To keep grinding dust out of a control cabinet, a fixed edge must press all round into the foam strip inside its door. The strip is 12 mm wide and 5 thick, soft closed-cell foam, and its middle follows a rectangle of 237 x 551 mm. Depths count from the door's outer face when shut: the foam's free surface lies at 6.5 mm, and a steel plate 2 mm thick, to which the edge is welded, at 19 mm. That plate has an opening of 235 x 549 mm centred on the same rectangle, through which filters and controls pass. The door is closed by hand with a small lock. 200 cabinets a year.

The edge is a hoop of 14 x 2 mm flat steel bar set on edge. Welded at 19 mm depth, it reaches to 5 mm and so presses 1.5 mm into the foam. That is 30% of its thickness, enough to take up some unevenness and still soft to close.

Its inside measures 235 x 549 mm, flush with the plate's opening, so nothing catches on the way through. The 2 mm edge then runs on the foam's midline, with 5 mm of foam on either side for the door's play.

Four bends with 4 mm inside radius form it from one length of bar. The ends meet with a 0.5 mm gap in the middle of the lower side and are welded shut there, away from the corners. Powder coating follows once it is part of the frame.

The part in OpenSCAD (millimetres):

```openscad
// Door lip. The gutter's inner wall; its edge presses into the gasket.
//
// z = 0 is the outer face of the shut door and z points into the cabinet; y points down.
// The origin is the middle of the door, 5.5 mm from the hoop's middle toward the hinge.

$fn = 96;

SHEET_T = 2;
DOOR_X = [359, 629];
DOOR_Z = [190, 763];
DOOR_GAP = 2;
DOOR_T = 1.5;
// the door shuts into a gutter; its lip lies so far in from the hinge's edge and from the others
REBATE_DEEP = 19;
REBATE_R = 4;
REBATE_SEAM = 0.5;
LIP_IN = [20, 9];
GASKET_T = 5;
GASKET_SQUEEZE = 1.5;

DOOR_WAY = [DOOR_X[1] - DOOR_X[0], DOOR_Z[1] - DOOR_Z[0]];
DOOR = [DOOR_WAY[0] - 2 * DOOR_GAP, DOOR_WAY[1] - 2 * DOOR_GAP];
LIP_LINE = [DOOR[0] - LIP_IN[0] - LIP_IN[1], DOOR[1] - 2 * LIP_IN[1]];
LIP_AT = [(LIP_IN[0] - LIP_IN[1]) / 2, 0];
LIP_SIZE = [LIP_LINE[0] - SHEET_T, LIP_LINE[1] - SHEET_T];
LIP_DEPTHS = [DOOR_T + GASKET_T - GASKET_SQUEEZE, REBATE_DEEP];

function grown(size, by) = [size[0] + 2 * by, size[1] + 2 * by];

// A centred rectangle with its corners rounded by r.
module rectangle(size, r) {
    offset(r = r)
        square(grown(size, -r), center = true);
}

// Bent from flat bar, and welded shut in the middle of its lower side.
module hoop(size, at, depths) {
    translate([at[0], at[1], depths[0]])
        linear_extrude(height = depths[1] - depths[0])
            difference() {
                rectangle(grown(size, SHEET_T), REBATE_R + SHEET_T);
                rectangle(size, REBATE_R);
                translate([-REBATE_SEAM / 2, 0])
                    square([REBATE_SEAM, size[1]]);
            }
}

hoop(LIP_SIZE, LIP_AT, LIP_DEPTHS);
```
